Blades on a crimper's handles are each clamped by one screw, and this pin keeps them from turning while it also holds the cutter close to the rear cover, whose inner edge it shears against. Measured forward from the rear cover's outer face, the cover is 2 mm thick, the handle's 2 mm cheeks lie at 2.9 to 4.9 and 12.1 to 14.1 mm with 4 mm reamed holes, a 0.8 mm cutter lies behind them and a 0.5 mm stripper in front, both with 4.1 mm notches, and a front cover begins at 15.0 mm. The pin sweeps through a window in the rear cover whose side edge stays 2.4 mm from its axis; a hard squeeze on cable puts up to 900 N on it, and 100,000 are needed a year.

The pin must stay put in two thin cheeks and also slide on the cover. So it is a headed stud of 16MnCr5, case hardened and ground to 4.025 mm for a press fit in the 4 mm holes.

Its head is 6.6 mm across, so it overlaps the window's edge by 0.9 mm and rides on the cover's outer face. Pressed in until 0.05 mm of play is left there, it keeps the handle, and with it the cutter, from drifting away from the shearing edge.

The shank is 14.85 mm long. It ends 0.7 mm in front of the front cheek, which fills the stripper's notch and leaves 0.2 mm to the front cover. At 900 N the shear is 900 / 12.7 = 71 MPa. A 0.3 mm chamfer leads it into the holes.

The model, in FreeCAD:

```python
"""Blade pin. Keys the blades. It is pressed in until its head rides on the rear cover, which holds the cutter to its counter-edge."""

import FreeCAD as App
import Part
from FreeCAD import Vector

LONG_STRIP = 12
FRAME_T = 13
COVER_T = 2
PLAY = 0.1
PIN_D = 4
PIN_PRESS = 0.025
HEAD_RIM, HEAD_H = 1.3, 1.5  # pin heads
STACK = FRAME_T + 2 * COVER_T
CUTTER_T = 0.8
LEVER_W = LONG_STRIP - CUTTER_T
KEY_OUT = 0.7
BLADE_PIN_L = (STACK + PLAY + LEVER_W) / 2 + KEY_OUT
d = PIN_D
length = BLADE_PIN_L
fit = PIN_PRESS

shank = Part.makeCylinder((d + fit) / 2, length)
head = Part.makeCylinder(d / 2 + HEAD_RIM, HEAD_H, Vector(0, 0, -HEAD_H))
pin = shank.fuse(head).removeSplitter()

tip = [e for e in pin.Edges if e.CenterOfMass.z > length - 0.01]
pin = pin.makeChamfer(0.3, tip)

rim = [e for e in pin.Edges if e.CenterOfMass.z < -HEAD_H + 0.01]
result = pin.makeFillet(0.5, rim)

Part.show(result)
```
